A long push rod in each fork of a pallet truck is driven by a pair of levers at the heel. This part joins rod to levers, and its setting decides the height of the fork's tip.

Datum: the lever pin's axis, x toward the rod.
- The pin is 20 mm. It turns in two flanged bushes, 23 mm outside, each 20 mm deep under a 1.5 mm flange. They are greased from a nipple.
- The levers' inner faces are 46 mm apart.
- The rod ends in an M20 x 1.5 thread with a lock nut. It reaches to x = 64, and needs about 5 mm of adjustment either way.
- With the forks down, a tube of 48.3 mm diameter lies across the part with its axis at x = 35, 35 mm above the rod's line.
- Thrust is 21 kN, or 32 kN with a load off centre.
- 600 a year.

The tube decides the shape. It comes within 11 mm of the rod's line, so the body is hollowed there to 15.6 mm high, with a 28 mm radius that follows the tube at about 3 mm. The waist is 42 mm wide, and 32 kN over 655 mm² is only 49 MPa.

The hollow is cut on both faces. The eye then works either way up, and the rod's length can be set in half turns of 0.75 mm.

The width of 42 mm plus two flanges makes 45, which leaves 1 mm of play between the levers. The bushes stop 2 mm short of each other, and a tapped hole from the rear brings grease into that gap.

The end toward the rod is 30 mm high, with an M20 x 1.5 thread 32 mm deep. About 26 mm is engaged, so the rod can still go 6 mm further in.

It is milled from flat C45 bar and zinc plated.

CAD program (CadQuery, mm):

```python
"""Rod eye. Screwed along the rod, it sets the height of the tine's tip."""

import math
import cadquery as cq


def tan(a): return math.tan(math.radians(a))


LEAD = 0.5  # lead-in chamfer
LEVER_GAP = 46
BUSH_D = 23
BOSS_L = LEVER_GAP - 4
NIPPLE_D = 6
ROD_THREAD = 20
EYE_R, EYE_L, EYE_H, EYE_TAP = 18, 90, 30, 32
EYE_HOLLOW = (34.5, 5, 28)  # corner and radius of the hollow in which the rocker's tube lies with the forks down


def blind(d, depth, x, pitch):
    """A tapped blind hole from a face at x, towards -x: thread, then the tap drill and its point."""
    core, floor = (d - pitch) / 2, depth + 3 * pitch
    return (
        cq.Workplane("XY")
        .polyline([
            (x, 0), (x, d / 2), (x - depth, d / 2), (x - depth, core),
            (x - floor, core), (x - floor - core / tan(59), 0),
        ])
        .close()
        .revolve(360, (0, 0, 0), (1, 0, 0))
    )


def grease_way(r):
    """A tapped hole from the outside, at the radius r, into the room between two bushes."""
    return cq.Workplane("YZ", origin=(-r, 0, 0)).circle(NIPPLE_D / 2).extrude(r)


half = [(EYE_L, EYE_H / 2), (EYE_L - EYE_TAP - 2, EYE_H / 2), EYE_HOLLOW[:2], (6, EYE_R), (0, EYE_R)]

eye = (
    cq.Workplane("XY", origin=(0, 0, -BOSS_L / 2))
    .polyline(half)
    .threePointArc((-EYE_R, 0), (0, -EYE_R))
    .lineTo(6, -EYE_R)
    .lineTo(EYE_HOLLOW[0], -EYE_HOLLOW[1])
    .lineTo(EYE_L - EYE_TAP - 2, -EYE_H / 2)
    .lineTo(EYE_L, -EYE_H / 2)
    .close()
    .extrude(BOSS_L)
)
for x, r in [(EYE_L - EYE_TAP - 2, 10), (EYE_HOLLOW[0], EYE_HOLLOW[2]), (6, EYE_R)]:
    eye = eye.edges("|Z").filter(lambda e: abs(e.Center().x - x) < 0.01).fillet(r)

eye = eye.cut(cq.Workplane("XY").circle(BUSH_D / 2).extrude(BOSS_L, both=True))
eye = (
    eye.edges("%CIRCLE")
    .filter(lambda e: abs(2 * e.radius() - BUSH_D) < 0.01)
    .chamfer(LEAD)
)
eye = eye.cut(blind(ROD_THREAD, EYE_TAP, EYE_L, 1.5)).cut(grease_way(EYE_R))

result = eye
```
